Each port of a vacuum manifold has a hand valve; this is its fixed part, joining a column above to a socket below. The datum is where the level valve axis crosses the upright flow axis.

- Socket: female Luer (ISO 80369-7), mouth 13.5 mm below; the cones wedge 5.8 mm.
- Column: male Luer tip, entering from above, no higher than 15 mm.
- Rotor, entering from the front: plug 6.54 mm at the datum, widening 0.02 mm per mm forward, sealing 2 mm each way. Its 5.5 mm neck ends in a springy 6.4 mm bead, 5.9 mm behind. Two 30° lugs, out to 9.5 mm diameter, start 4.2 mm in front and must stop 90° apart. Its handle starts at 6.7 mm.
- Lock collar: ring of 6.2 mm bore, 1.5 mm thick, pushed on from below; it turns freely and pulls down at 8.9 mm below.
- Liquid visible; passage at least 1.5 mm.
- Bear 200 N mm of pure torque on the rotor, 20 N down, and 5 N sideways at the top.
- Buffers, ethanol wipes, 4 to 40 °C.
- 30,000 a year.

Liquid must show, and the rotor is an interference fit, so the material must be clear and stiff: polycarbonate, injection moulded. The barrel is 9.5 mm outside with a 6.5 mm seat, leaving 1.5 mm of wall. The seat leaves the rotor 0.04 mm tight over the sealing band; in front of it the bore opens by 0.3 mm. A 5.8 mm lip at the rear lets the rotor's bead snap out behind it. Two 60° stops on the front leave its 30° lugs 90° of travel.

Above is a female Luer lock, its mouth at 13.5 mm. Below, the male cone follows the standard. The collar's ring snaps over a 6.5 mm bead into a groove 1.8 mm wide, so it has 0.3 mm of play and turns freely under a 6.7 mm shoulder.

The passage narrows to 1.7 mm just below the rotor. The cone is the weak section: 5 N at 27 mm above the socket's mouth gives 18 MPa, and 200 N mm on the rotor gives 26 MPa.

CAD program (CadQuery, mm):

```python
"""Stopcock housing. Cross barrel between a female and a male Luer. seat_under: how much narrower the plug's seat is cut in the mould."""

import cadquery as cq
from math import asin, pi

LUER_TAPER, LUER_TIP, LUER_MOUTH, LUER_L, LUER_IN = 0.06, 3.96, 4.29, 8.5, 5.8
HUB_D, LUG_D, LUG_T, LUG_W = 6.4, 7.78, 1.2, 3.4
LOCK_CREST = 7
LOCK_LEAD = 5
LUG_RISE = LOCK_LEAD * asin(2 * LUG_W / (LUG_D + LOCK_CREST)) / pi  # a lug's underside follows the thread
BORE, LEAD_IN = 2, 0.5
ROOT_R = 0.5
CONNECTOR_H = 10.5
RING_T = 1.5
COCK_Z, INLET_H = 24, 13.5
BARREL_D, BARREL_FRONT, BARREL_REAR, STEM_D = 9.5, 4, -5.7, 5.8
PLAY = 0.3  # where moulded pieces run in each other
SEAT_D, SEAT_TAPER, BAND, THROAT = 6.5, 0.02, 2, 1.7  # the plug seals over BAND to each side of the passage
LIP_D, LIP_W, LIP_RAMP = 5.8, 0.7, 0.5  # the rotor's barbs snap out behind this lip
CATCH_D, CATCH_H, GROOVE_D, GROOVE_W = 6.5, 1.9, 6, RING_T + PLAY  # bead and seat of the collar
SHOULDER_D = 6.7  # the collar's upper stop
STOP_H = 2.5
STOP_ARC = 60
TIP_Z = CONNECTOR_H - LUER_IN - COCK_Z
GROOVE_Z = TIP_Z + LUER_L + CATCH_H
END_PLAY = 0.2
HANDLE_BACK = BARREL_FRONT + STOP_H + END_PLAY


def turned(*profile):
    """A solid about Z, through points (diameter, z)."""
    points = [(d / 2, z) for d, z in profile]
    return cq.Workplane("XZ").polyline(points).close().revolve(360, (0, 0), (0, 1))


def luer_socket(top):
    """The room of a female Luer cone, which opens at top."""
    floor = top - LUER_L
    cone = [(LUER_MOUTH - LUER_TAPER * depth, top - depth) for depth in (LEAD_IN, LUER_L)]
    return turned((0, top), (LUER_MOUTH + 2 * LEAD_IN, top), *cone, (BORE, floor - 0.5), (0, floor - 0.5))


def luer_lugs(top):
    """The two lock lugs of a female Luer hub."""
    lug = (
        cq.Workplane("YZ")
        .polyline([(-LUG_W / 2, top), (-LUG_W / 2, top - LUG_T), (LUG_W / 2, top - LUG_T + LUG_RISE), (LUG_W / 2, top)])
        .close()
        .extrude(LUG_D)
        .intersect(cq.Workplane("XY").circle(LUG_D / 2).extrude(top))
    )
    return lug.union(lug.rotate((0, 0, 0), (0, 0, 1), 180))


def seat(neck_d, rear, band_end, oversize):
    """The slender cone on which rotor and barrel seal; behind band_end it narrows to neck_d, as far as rear."""
    cone = [(SEAT_D + oversize + SEAT_TAPER * z, z) for z in (band_end, HANDLE_BACK)]
    return turned((0, rear), (neck_d, rear), (neck_d, band_end - LIP_RAMP), *cone, (0, HANDLE_BACK))


def barrel_bore(under):
    """The barrel's seat, with its lip behind and a mouth in front; the room round the plug at both ends of the band stores grease."""
    mouth = seat(SEAT_D - PLAY, BAND - LIP_RAMP, BAND + LIP_RAMP / 2, PLAY)
    return seat(LIP_D, BARREL_REAR, BARREL_REAR + LIP_W + LIP_RAMP, -under).union(mouth)


def sectors(bore, outside, z, height, start, arc):
    """Two opposite sectors of a ring about Z."""
    sector = (
        cq.Workplane("XZ")
        .moveTo(bore / 2, z)
        .rect((outside - bore) / 2, height, centered=False)
        .revolve(arc, (0, 0), (0, 1))
        .rotate((0, 0, 0), (0, 0, 1), start)
    )
    return sector.union(sector.rotate((0, 0, 0), (0, 0, 1), 180))


seat_under = 0

shoulder = GROOVE_Z + GROOVE_W
cone = [(LUER_TIP + LUER_TAPER * z, TIP_Z + z) for z in (LEAD_IN / 2, LUER_L)]
bead = [(GROOVE_D, GROOVE_Z - 1.2), (CATCH_D, GROOVE_Z - 0.3), (CATCH_D, GROOVE_Z)]
groove = [(GROOVE_D, GROOVE_Z), (GROOVE_D, shoulder), (SHOULDER_D, shoulder), (SHOULDER_D, shoulder + 0.5), (STEM_D, shoulder + 1)]
stem = turned((0, TIP_Z), (LUER_TIP - LEAD_IN, TIP_Z), *cone, *bead, *groove, (STEM_D, 0), (0, 0))
hub = turned((0, 0), (HUB_D, 0), (HUB_D, INLET_H), (0, INLET_H))
passage = turned((0, TIP_Z), (BORE, TIP_Z), (THROAT, -SEAT_D / 2 + 0.5), (BORE, 0), (BORE, INLET_H), (0, INLET_H))
socket, lugs, bore = luer_socket(INLET_H), luer_lugs(INLET_H), barrel_bore(seat_under)
stops = sectors(SEAT_D, BARREL_D, BARREL_FRONT, STOP_H, 0, STOP_ARC)

result = (
    cq.Workplane("XZ")
    .workplane(offset=BARREL_REAR)
    .circle(BARREL_D / 2)
    .extrude(BARREL_FRONT - BARREL_REAR)
    .union(stops.rotate((0, 0, 0), (1, 0, 0), 90))
    .union(stem)
    .union(hub)
    .edges("%BSPLINE")
    .fillet(ROOT_R)
    .union(lugs)
    .cut(socket)
    .cut(passage)
    .cut(bore.rotate((0, 0, 0), (1, 0, 0), 90))
)
```
